Three contacts, already crimped to a cable, go into a hard housing that is then surrounded by molten PVC at up to 15 MPa. Design what closes its rear. The datum is the housing's rear face; y is sideways, z up.

- Chamber mouths centre on (±7, −2) and (0, 2). Each is about 4.75 mm wide, from 2.57 mm above its centre to 3.57 mm below, and flares by 0.3 mm a side over the last 0.3 mm. Ahead of the flare it narrows by half a degree a side. Its corners are rounded by 0.67 mm above and 1.87 mm below.
- The housing's rear face is 21 mm wide from z = −6.9 to 2.1. A tower 8 mm wide rises from it to 6.1, and an arch 6 mm wide is cut into it from below, up to −3. Its corners are rounded by 1 mm, the lowest four by 2.4 mm.
- Insulated cores, 2.35 mm across, leave 2.5 mm below each centre. The part must go on after crimping.
- Each contact's two side walls end 5.9 mm ahead of the datum, 1.5 to 2.1 mm either side of the centre. They must be backed against a 17 N push. Behind them, the contact's neck and crimp stay at least 0.95 mm below the centre.
- Between those walls a 2 mm steel blade needs its tip guided during moulding.
- No melt may reach the contacts.
- The mould for this part has no side movements. We need 1,000,000 a year.

The cap has to be forced in and must squeeze the cores, so I mould it in flame-retardant PA6, which takes the strain better than a glass-filled plastic.

A plate 1.1 mm thick follows the housing's outline. Three tapered bungs reach 1.6 mm into the mouths, up to 0.04 mm a side tight, and the melt behind the plate presses them home, until the plate bears on the housing. Each bung has a saddle 2.1 mm wide that is open below. The cap is therefore set down on the finished cores, before the housing is pushed over contacts and bungs from the front, and between saddle and chamber floor each core is squeezed by a tenth, which shuts out the melt.

From each bung two prongs run forward and stop 0.15 mm short of the contact's side walls. The 2 mm gap between them takes the tip of the steel blade. Two ribs, 4 mm long, stand on the back and key into the PVC. Everything lies along one pull, so a plain two-part mould makes it.

The model, in CadQuery:

```python
"""Rear cap. x grows to the rear; the housing's rear face, the brief's datum, is at x = 22.4 (HOUSING_END)."""

from math import radians, tan
import cadquery as cq

POLE_PITCH, EARTH_OFFSET = 14, 4
PIN_T = 2
SLOT_H = 4.8
POWER = [(side * POLE_PITCH / 2, -EARTH_OFFSET / 2) for side in (1, -1)]
EARTH = (0, EARTH_OFFSET / 2)
POLES = [*POWER, EARTH]
DRAFT, CORE_DRAFT = 1, 0.5
STRIP_T = 0.6
BEND_R = 1.2
FLOOR_Z = -3.5
CHANNEL_X = 14
CHANNEL_L = 2.5
FOLD_R = BEND_R + STRIP_T / 2
NECK_X = CHANNEL_X + CHANNEL_L
HOUSING_X = 1.4
HOUSING_END = 22.4
FRONT_WALL = 1.2
HOUSING_W, HOUSING_Z0, HOUSING_Z1, HOUSING_R, KEEL_R = 21, -6.9, 2.1, 1, 2.4  # at the rear
TOWER_W, TOWER_Z, ARCH_W, ARCH_Z = 8, 6.1, 6, -3
CHAMBER_W, ROOF_R, PLAY = 4.4, 0.5, 0.15  # at the front
CAP_T, BUNG_L, BUNG_TIGHT, BUNG_LEAD, PRONG_Z = 1.1, 1.6, 0.04, 0.3, -0.8
KEY_W, KEY_T, KEY_L, KEY_Z = 4, 1.2, 4, 0.3
SEAL_W = 2.1
SEAL_Z = -2.5
CHAMBER_X, STEP_X = HOUSING_X + FRONT_WALL, CHANNEL_X - PLAY
BUNG_X, CAP_END = HOUSING_END - BUNG_L, HOUSING_END + CAP_T


def across(x, z=0):
    return cq.Workplane("YZ", origin=(x, 0, z))


def housing_outline():
    """Three tubes that share their inner walls: earth's above, and an arch between the two live ones."""
    side = [(ARCH_W / 2, ARCH_Z), (ARCH_W / 2, HOUSING_Z0), (HOUSING_W / 2, HOUSING_Z0), (HOUSING_W / 2, HOUSING_Z1), (TOWER_W / 2, HOUSING_Z1), (TOWER_W / 2, TOWER_Z)]
    return (
        cq.Sketch()
        .polygon([*side, *[(-y, z) for y, z in reversed(side)], side[0]])
        .vertices("not <Y")
        .fillet(HOUSING_R)
        .reset()
        .vertices("<Y")
        .fillet(KEEL_R)
        .reset()
    )


def chamber(x, wider=0):
    """Section of a contact's chamber at x, behind the step, where it is deep and cradles the contact's channel."""
    front, rear = (wider + (x - start) * tan(radians(CORE_DRAFT)) for start in (CHAMBER_X, STEP_X))
    floor, radius = FLOOR_Z - rear, FOLD_R + STRIP_T / 2 + rear
    roof = SLOT_H / 2 + front
    return (
        cq.Sketch()
        .push([(0, (floor + roof) / 2)])
        .rect(CHAMBER_W + 2 * front, roof - floor)
        .reset()
        .vertices(">Y")
        .fillet(ROOF_R + front)
        .reset()
        .vertices("<Y")
        .fillet(radius)
        .reset()
    )


def make_rear_cap():
    cap = across(HOUSING_END).placeSketch(housing_outline()).extrude(CAP_T)

    # Two short ribs key it into the grip
    key_outline = (
        cq.Sketch()
        .push([(-POLE_PITCH / 2, 0), (POLE_PITCH / 2, 0)])
        .rect(KEY_W, KEY_T)
        .reset()
        .vertices()
        .fillet(KEY_T / 3)
        .reset()
    )
    cap = cap.union(across(CAP_END, KEY_Z).placeSketch(key_outline).extrude(KEY_L, taper=DRAFT))

    # A tapered bung wedges into each chamber; the melt behind the cap presses it home
    rows = [(BUNG_X, 0), (HOUSING_END - BUNG_LEAD, BUNG_TIGHT), (HOUSING_END, BUNG_LEAD)]
    sections = [chamber(x, wider).moved(cq.Location(cq.Vector(0, 0, x - BUNG_X))) for x, wider in rows]
    bung = across(BUNG_X).placeSketch(*sections).loft(ruled=True)

    # Two prongs back each contact against the push of the pin, and take the tip of the mould's blade between them
    prong_outline = (
        chamber(BUNG_X)
        .push([(0, PRONG_Z - SLOT_H)])
        .rect(2 * CHAMBER_W, 2 * SLOT_H, mode="s")
        .reset()
        .rect(PIN_T, 2 * SLOT_H, mode="s")
        .reset()
    )
    prongs = across(BUNG_X).placeSketch(prong_outline).extrude(NECK_X + PLAY - BUNG_X, taper=CORE_DRAFT)

    for y, z in POLES:
        cap = cap.union(bung.translate((0, y, z))).union(prongs.translate((0, y, z)))

    # A slot that is open below, so that the cap is set down on a core after crimping
    saddles = (
        across(BUNG_X)
        .pushPoints([(y, z + SEAL_Z - SLOT_H / 2) for y, z in POLES])
        .slot2D(SLOT_H + SEAL_W, SEAL_W, 90)
        .extrude(CAP_END - BUNG_X)
    )
    return cap.cut(saddles)


result = make_rear_cap()
```
